The top of a switch knob needs a printed badge that also shows which way the knob points and hides the fixing screw. The knob turns through full circles, and a badge fitted backwards would show the wrong battery, so that must be impossible.

The knob's top is a dome of 60 mm radius, 28 mm above its rim on the axis. The screw's well is 7.5 mm wide, on the axis. The knob will be recessed to suit the badge, within an oval of 22 x 32 mm whose long side runs along the pointer; below the recess there is 2 mm of wall. Fingers rub over the badge, and sun and spray reach it. 100,000 a year.

Sun decides the material: ASA keeps its pale colour outdoors and takes print. It is injection moulded.

The badge is an oval of 19.4 x 28 mm, well over the 7.5 mm screw hole, and an even 1.4 mm thick. Both faces follow the knob's dome. It lies 0.3 mm below the dome's surface, so that fingers do not catch its edge, and is bonded in place.

An arrow 5 mm wide and 4.3 mm long is sunk 0.4 mm near the pointing end. It still reads when the print has worn.

An oval fits its recess two ways round. A 2 mm peg on the back, 6.5 mm to one side of the axis and 7.3 mm along it, allows only one. It stands out less than 2 mm, within the wall below.

The model, in OpenSCAD:

```openscad
/* Badge. */

$fn = 96;

KNOB_H = 28;
DOME_R = 60;
DOME_ANGLE = 15;  // from the axis, enough to span the badge
BADGE_W = 19.4;
BADGE_L = 28;
BADGE_T = 1.4;
BADGE_SINK = 0.3;
ARROW_W = 5;
ARROW_H = 4.3;
ARROW_AT = 6.9;
ARROW_DEPTH = 0.4;
PEG_D = 2;
PEG_AT = [6.5, 7.3];
PEG_L = 2.5;
PEG_END = KNOB_H - BADGE_SINK - BADGE_T - PEG_L;

// What lies so deep under the knob's domed top.
module dome(sink) {
    r = DOME_R - sink;
    translate([0, 0, KNOB_H - DOME_R])
        rotate_extrude()
            polygon(concat(
                [[0, 0], [r * sin(DOME_ANGLE), 0]],
                [for (a = [DOME_ANGLE:-0.5:0]) [r * sin(a), r * cos(a)]]
            ));
}

// The badge's outline between two depths under the dome.
module oval(top, bottom) {
    difference() {
        intersection() {
            linear_extrude(2 * KNOB_H)
                scale([BADGE_W / 2, BADGE_L / 2])
                    circle(r = 1);
            dome(top);
        }
        dome(bottom);
    }
}

// the index by which the dial is read
module arrow() {
    difference() {
        linear_extrude(KNOB_H)
            polygon([
                [-ARROW_W / 2, -ARROW_AT],
                [0, -ARROW_AT - ARROW_H],
                [ARROW_W / 2, -ARROW_AT]
            ]);
        dome(BADGE_SINK + ARROW_DEPTH);
    }
}

// lets it in one way round only
module peg() {
    translate([PEG_AT[0], PEG_AT[1], PEG_END])
        cylinder(d = PEG_D, h = PEG_L);
}

module badge() {
    difference() {
        oval(BADGE_SINK, BADGE_SINK + BADGE_T);
        arrow();
    }
    peg();
}

badge();
```
